In a servo motor's stator, every slot holds the sides of two coils that belong to different phases, with a 3 mm lane left between them by the winding needle. The part closes the slot toward the rotor and parts the phases, on a 200 to 240 V supply and at up to 155 °C. The stack is 58.1 mm long; a film liner 63 mm long has lips 3.7 mm apart, with their inner faces at 38.97 mm radius, where the lined slot is 10 mm wide, and its floor is at 55.2 mm. It is pushed in from one end after winding, 240,000 times a year.

Two jobs in one slot suggest a T. The head, 9 mm wide and 1.2 mm thick, lies behind the liner's lips and laps each by about 2.6 mm, so no wire can reach the mouth. The web stands in the needle's lane. It is 2 mm thick at the head and thins to about 1.5 mm, which leaves at least 0.5 mm to the coil on each side, and it ends 0.1 mm short of the liner's floor.

The head is 68 mm long and stands 5 mm out of the stack at each end, beyond the liner. Its rounded corners help it in. Glass-filled PPS stands the heat and stays stiff enough to push. The mould parts at the head's face, and the draft on the web is the taper it already has.

The part in CadQuery (millimetres):

```python
"""Slot wedge. A T: its head laps the liner's lips, and its web fills the needle's lane between two phases.

Z = 0 is the head's face toward the rotor, at a radius of WEDGE_AT from the motor's axis.
+Z points to the slot's floor, and X runs along the stack. WEB_END is a radius too.
"""

import math
import cadquery as cq

DRAFT = 1.5
WEDGE_AT, WEDGE_W, WEDGE_T, WEDGE_LENGTH, WEDGE_R = 39, 9, 1.2, 68, 2   # its head laps each lip by 2.6
WEB_T, WEB_END, WEB_NOSE = 2, 55.1, 4                      # its web parts the two phases in a slot


def lean(height, angle=DRAFT):
    return height * math.tan(math.radians(angle))


top = WEB_END - WEDGE_AT
head = (
    cq.Workplane("XY")
    .placeSketch(cq.Sketch().rect(WEDGE_LENGTH, WEDGE_W).vertices().fillet(WEDGE_R))
    .extrude(WEDGE_T, taper=2)
)
web = (
    cq.Workplane("XY", origin=(0, 0, WEDGE_T))
    .rect(WEDGE_LENGTH - 1, WEB_T)
    .workplane(offset=top - WEDGE_T)
    .rect(WEDGE_LENGTH - 1 - WEB_NOSE, WEB_T - 2 * lean(top - WEDGE_T, 1))
    .loft(ruled=True)
)

result = head.union(web)
```
